Breakers in a 208 V panel sit in rows 25.4 mm apart, and adjacent rows are on different phases. Bare phases need 19.1 mm of air or a barrier. Design the barrier for one row fed from a side bar.

Datum: the row's centre and the plane the breakers sit on. Two bars, 25 wide and 6 thick, run up at 50 mm either side, with front faces 8.5 mm deep. A third phase's bar is 31.5 mm deep in the middle. The row's copper connector, 14 x 3 mm, lies on the left bar's front face and runs to 16 mm right of centre. Screws at ±6.5 mm hold the breakers' 12.4 mm wide tabs on it, in collars 8 mm across and 2 mm deep behind it. The bare tabs run outward to 28 mm either side of centre, where they turn forward into the breakers. Between the breakers, 13 mm either side of centre, there is free space in front.

A screwdriver may press on either screw with 100 N. Twenty-one rows are stacked, and each must stay in line with its connector. Warm, dry; 168,000 a year.

Connectors of neighbouring rows are only 25.4 - 14 = 11.4 mm apart, so air alone won't do. Each row gets its own channel, moulded in flame-retardant PBT; 168,000 a year pays for the mould.

A 2 mm floor parts the connector from the middle bar. Walls 2.4 mm thick above and below rise to the breakers' seat. Between the columns they go on as fins, 8 mm further forward, because the tabs there are just 13 mm apart.

Wall ends in front of the side bars and tongues behind them hold the channel without screws. The connector enters through a notch with 0.2 to 0.3 mm of play a side, which fixes the height. The channel is 25.1 mm long, 0.3 less than the pitch, so errors do not add up over 21 rows.

A rib 13 mm right of centre backs the connector's free end. Without it, 100 N on the far screw, 40 mm past the notch, would give 4000 / 21 = 190 MPa and could bend the copper for good.

CAD program (build123d, mm):

```python
"""Outer barrier. The connector passes through a notch, and a rib backs its free end."""

from build123d import *

CUT, SIDES = Mode.SUBTRACT, (-1, 1)
PITCH = 25.4
BAR_W = 25
BAR_T = 6
BAR_X = 50
BAR_Y = 8.5
FINGER_W = 14
LINE_X = 6.5
BARRIER_X, BARRIER_FLOOR, BARRIER_L, TONGUE = BAR_X - BAR_W / 2 - 0.1, BAR_Y + BAR_T + 0.1, PITCH - 0.3, 8
DRAFT, COVE = 0.6, 0.6  # mouldings: degrees, and the radius of inside corners


def front(y):
    """Sketch plane of x and z; it extrudes toward -y."""
    return Plane.XZ.offset(-y)


def rect(plane, x0, x1, y0, y1, radius=0):
    with BuildSketch(plane) as sketch, Locations(((x0 + x1) / 2, (y0 + y1) / 2)):
        if radius:
            RectangleRounded(abs(x1 - x0), abs(y1 - y0), radius)
        else:
            Rectangle(abs(x1 - x0), abs(y1 - y0))
    return sketch.sketch


def centred(plane, width, height, radius=0):
    return rect(plane, -width / 2, width / 2, -height / 2, height / 2, radius)


def drafted(sketch, amount, angle=DRAFT):
    """An extrusion whose walls lean in from the sketch by the draft angle."""
    solids = []
    for face in sketch.faces():
        pull = face.normal_at() * amount
        prism = Solid.extrude(face, pull)
        walls = [wall for wall in prism.faces() if abs(wall.normal_at().dot(pull.normalized())) < 0.01]
        solids.append(prism.draft(walls, Plane(face.center(), z_dir=pull), angle))
    return solids


def inside_corners(part):
    """The sharp hollow edges of a moulding."""
    normals = {}
    for face in part.faces():
        for edge in face.edges():
            normals.setdefault(edge, []).append(face.normal_at(edge @ 0.5))
    return ShapeList(edge for edge, n in normals.items() if n[0].dot(n[-1]) < 0.5 and part.is_inside(edge @ 0.5 + 0.05 * (n[0] - n[-1])))


def bar_rooms():
    """What the outer bars take from a barrier's walls."""
    return [room for s in SIDES for u in SIDES
            for room in drafted(rect(front(BARRIER_FLOOR), s * (BARRIER_X - 0.1), s * 69, u * (PITCH / 2 - 3.5), u * (PITCH / 2 + 3)), BAR_T + 0.2)]


def barrier(*ribs):
    """One row's channel. Its wall ends lie before the outer bars and its floor tongues behind them.

    It is shorter than the pitch and its own connector locates it, so that errors of length do not add up.
    """
    floor, z = BARRIER_FLOOR, BARRIER_L / 2
    with BuildPart() as channel:
        extrude(centred(front(floor), 2 * BARRIER_X, BARRIER_L), -2)
        extrude(centred(front(floor), 2 * (BARRIER_X + TONGUE), 16), -2)
        for s in SIDES:
            add(drafted(rect(front(floor), -66, 66, s * z, s * (z - 2.4)), floor))
            add(drafted(rect(front(floor), -9.5, 9.5, s * z, s * (z - 2.4)), floor + 8))  # fin between line screws
            add(drafted(rect(front(floor), s * 33.5, s * 35.5, 1 - z, z - 1), floor))  # wall between a breaker's tab and the side bar
        for x in ribs:
            add(drafted(rect(front(floor), x - 1, x + 1, 1 - z, z - 1), floor - BAR_Y))
        add(bar_rooms(), mode=CUT)
        fillet(inside_corners(channel.part).filter_by_position(Axis.X, 1 - BARRIER_X, BARRIER_X - 1), COVE)
    return channel.part


with BuildPart() as channel:
    add(barrier(2 * LINE_X))
    add(drafted(rect(front(0), -37, -32, -FINGER_W / 2 - 0.3, FINGER_W / 2 + 0.3), -BAR_Y), mode=CUT)

result = channel.part
```
